A narrow lift tower behind a ring of sample beakers needs its front closed against splashes. The opening is 60 mm wide and runs from the deck's top face, taken as zero, up to the cap's underside at 274 mm; the tower's side walls end in a flat plane behind it. Deck and cap, 4 and 3 mm thick, each have a central slot 21 mm wide and 5 mm deep front to back, reaching from 0.5 mm behind that plane to 4.5 mm ahead of it. A cup sensor with an 8 mm barrel, 4 mm long, looks forward on the centreline at 38 mm and is carried here. The panel sees only wiping, drips of acid and alkali, and the sensor's few grams. It is the coloured face that the customer sees; 100 are made a year.

With no load but a cloth, appearance and splashes decide. I cut the panel from 4 mm green acrylic: the colour goes right through, so there is no paint to lift, and the laser leaves a clean edge. The thickness also matches the length of the sensor's barrel, which ends flush with the front.

Two 20 mm tabs, 4 mm long below and 3 mm above, drop into the slots in deck and cap. They have 0.5 mm of play all round. The cap traps the panel once it is fitted, so the front needs no screws and has no screw holes to leak or crack. Its foot is bedded in silicone on the deck.

A panel 274 mm tall between its tabs, exactly the height of the opening, would leave nothing for the silicone, for the laser's tolerance or for warmth: over 15 °C acrylic grows about 0.2 mm more than the aluminium spine that carries the cap (274 × 47 × 10⁻⁶ × 15). The cap would be held off its seat. So I made it 273 mm: that leaves 0.5 mm for the bed and 0.5 mm under the cap, with 2.5 mm of tab still in the cap's slot. The play behind that tab also opens through the cap into the tower, where a drip could run in, so the slot is filled with silicone when the cap goes on. The gap under the cap gets only a thin bead along its front edge: filled to the panel's full 4 mm, it would hardly give when the acrylic grows. Before the cap can come off again, this silicone has to be cut.

The single hole is 8.2 mm, for the sensor's barrel. The sensor therefore looks through open air and doesn't depend on how the green sheet passes infrared.

CAD program (build123d, mm):

```python
"""Tower front. z counts up from the bench, so the deck's top face, the brief's zero, lies at z = 150. The front looks toward -Y."""

from build123d import *

FRONT = (0, -1, 0)
HANG = (Align.CENTER, Align.CENTER, Align.MAX)
DECK_Z = 146
DECK_T = 4
DECK_TOP = DECK_Z + DECK_T
TOWER_W = 60
TOWER_FRONT = 225
TOWER_TOP = 427
FRONT_T = 4
NECK_Y = TOWER_FRONT + FRONT_T
CAP_T = 3
TAB_W = 20
SHELL_TOP = TOWER_TOP - CAP_T
EYE_Z = 188  # cup sensor
BED = 0.5  # silicone under the foot, and as much room under the cap


def facing(way, point, x=None):
    """A place whose z axis points this way."""
    return Plane(origin=point, x_dir=x, z_dir=way).location


def block(x0, x1, y0, y1, z0, z1, mode=Mode.ADD):
    with Locations(((x0 + x1) / 2, (y0 + y1) / 2, (z0 + z1) / 2)):
        Box(abs(x1 - x0), abs(y1 - y0), abs(z1 - z0), mode=mode)


def holes(way, points, d, depth, sink=0):
    """Holes in a face that looks this way; sink is the diameter of a countersink or lead-in."""
    with Locations(*[facing(way, p) for p in points]):
        Cylinder(d / 2, depth, align=HANG, mode=Mode.SUBTRACT)
        if sink:
            Cone(d / 2, sink / 2, (sink - d) / 2, align=HANG, mode=Mode.SUBTRACT)


with BuildPart() as p:
    block(-TOWER_W / 2, TOWER_W / 2, TOWER_FRONT, NECK_Y, DECK_TOP + BED, SHELL_TOP - BED)
    block(-TAB_W / 2, TAB_W / 2, TOWER_FRONT, NECK_Y, DECK_Z + BED, SHELL_TOP + CAP_T - BED)  # tabs into deck and cap
    holes(FRONT, [(0, TOWER_FRONT, EYE_Z)], 8.2, FRONT_T)

result = p.part
```
